Datum: the leg's axis at floor level; x right, y to the rear. The machine's middle lies toward +x, +y.

- Lower half of the left front corner of an enclosed machine; 20 a year.
- 100 mm square outside, from z = 80 to 1152, where an upper post of the same section continues.
- Rails 50 deep and 100 high meet its right and rear faces, flush with the outer faces, at z = 80 and 785.
- Door hinges on the front: M5 at x = 15, z = 262, 292, 672, 702.
- Window frames: M5 at z = 1070, on the right face at y = -34.5 and the rear face at x = -34.5.
- Cover plate on the front, middle at z = 1022: M3 at ±35, ±88. Behind it, room for three later switches at -57, -7 and +43, each 30 x 40 mm with 5 mm around.
- Cables run inside, and fittings there must be reachable during building.
- Load: half of 420 kg on uneven ground, 2.1 kN.

The leg is a corner column that also has to be reached from inside, so I fold it from 3 mm mild steel and leave the inner corner open. A separate strip closes it once the inside is finished. The blank is laser cut, gets three bends and is welded into the frame.

The front and left faces are the full 100 mm. The other two stop at 55 mm, which seats a 50 mm rail and leaves 5 mm for the weld.

Load doesn't set the wall. Where the switch window and two of the M5 holes lie at one height, about 720 mm² remain, and 2100 / 720 is under 3 MPa. The 3 mm serves the welds and the threads.

The M5 points are 7 mm holes for blind rivet nuts, since nobody can hold a nut in there later. The cover's M3 screws go straight into the wall. The window behind the cover is 40 x 150 mm, which is the three switches plus their 5 mm of room.

The model, in FreeCAD:

```python
"""Left front leg."""

import FreeCAD as App
import Part
from FreeCAD import Vector

UP = Vector(0, 0, 1)
LEFT = Vector(-1, 0, 0)
BACK = Vector(0, 1, 0)
FRONT = Vector(0, -1, 0)
SIDES = (-1, 1)


def grid(first, second):
    return [(a, b) for a in first for b in second]


def both(*sizes):
    return [side * size for size in sizes for side in SIDES]


def span(half, middle=0):
    return middle - half, middle + half


RIVET_HOLE = {4: 6, 5: 7, 6: 9}
HALF = 500
POST = 100
TUBE_WALL = 3
POST_AT = HALF - POST / 2
POST_RETURN = 55  # the two inner faces of a post; a strip closes the bevel between them, which no stock tube has
FLOOR_GAP = 80
POST_SEAM = 1152  # the press brake folds 1250 mm: each post is butt-welded onto a leg and dressed flush
LEG_ZS = (FLOOR_GAP, POST_SEAM)
TABLE_Z = 900
LOWER_Z = 482
HINGE_X = 410
HINGE_ZS, HINGE_HOLE_X, HINGE_HOLE_ZS = both(205), 25, both(15)
BAR_D = 15
PANE_T = 5
PANE_Y = 3
BAR_Y = PANE_Y + PANE_T + BAR_D / 2
UPRIGHT_NUT_Z = 170  # the lowest nut of the tall and side uprights, above the table
LOWER_PLATE_Z = 1022
PLATE_SCREWS = grid(both(35), both(88))
CONTACTS_W = 30
CONTACTS_H = 40
CONTACTS_ROOM = 5
KEY_BUTTONS = (43, -7, -57)


def rounded_box(xs, ys, zs, way, radius):
    """A box with its four edges along way rounded."""
    box = Part.makeBox(xs[1] - xs[0], ys[1] - ys[0], zs[1] - zs[0], Vector(xs[0], ys[0], zs[0]))
    edges = [e for e in box.Edges if abs(e.tangentAt(e.FirstParameter).dot(way)) > 0.99]
    return box.makeFillet(radius, edges)


def drill(points, way, d, depth):
    return [Part.makeCylinder(d / 2, depth, Vector(*p), way) for p in points]


def post_nuts():
    """The rivet nuts in the leg: size, place from its axis, and the way into the wall."""
    face, bar = POST / 2, POST / 2 - BAR_Y
    nuts = [
        (5, (face, -bar, TABLE_Z + UPRIGHT_NUT_Z), LEFT),
        (5, (-bar, face, TABLE_Z + UPRIGHT_NUT_Z), FRONT),
    ]
    nuts += [(5, (POST_AT - HINGE_X - HINGE_HOLE_X, -face, LOWER_Z + z + step), BACK) for z, step in grid(HINGE_ZS, HINGE_HOLE_ZS)]
    return nuts


def post(zs):
    """Folded from sheet, and open at the inner corner."""
    face = POST / 2
    # Bends are square, with an inside radius of one thickness
    outside = rounded_box(span(face), span(face), zs, UP, 2 * TUBE_WALL)
    inside = rounded_box(span(face - TUBE_WALL), span(face - TUBE_WALL), zs, UP, TUBE_WALL)
    edge = POST_RETURN - face
    corner = Part.makeBox(POST, POST, zs[1] - zs[0], Vector(edge, edge, zs[0]))
    holes = []
    for size, at, way in post_nuts():
        holes += drill([at], way, RIVET_HOLE[size], TUBE_WALL)
    return outside.cut(inside).cut(corner).cut(holes)


def behind_plate(level, buttons):
    holes = drill([(x, -POST / 2, level + z) for x, z in PLATE_SCREWS], BACK, 3, TUBE_WALL)
    half = CONTACTS_H / 2 + CONTACTS_ROOM
    window = rounded_box(
        span(CONTACTS_W / 2 + CONTACTS_ROOM),
        (-POST / 2, TUBE_WALL - POST / 2),
        (level + min(buttons) - half, level + max(buttons) + half),
        BACK,
        5,
    )
    return holes + [window]


part = post(LEG_ZS).cut(behind_plate(LOWER_PLATE_Z, KEY_BUTTONS))

result = part.removeSplitter()
Part.show(result)
```
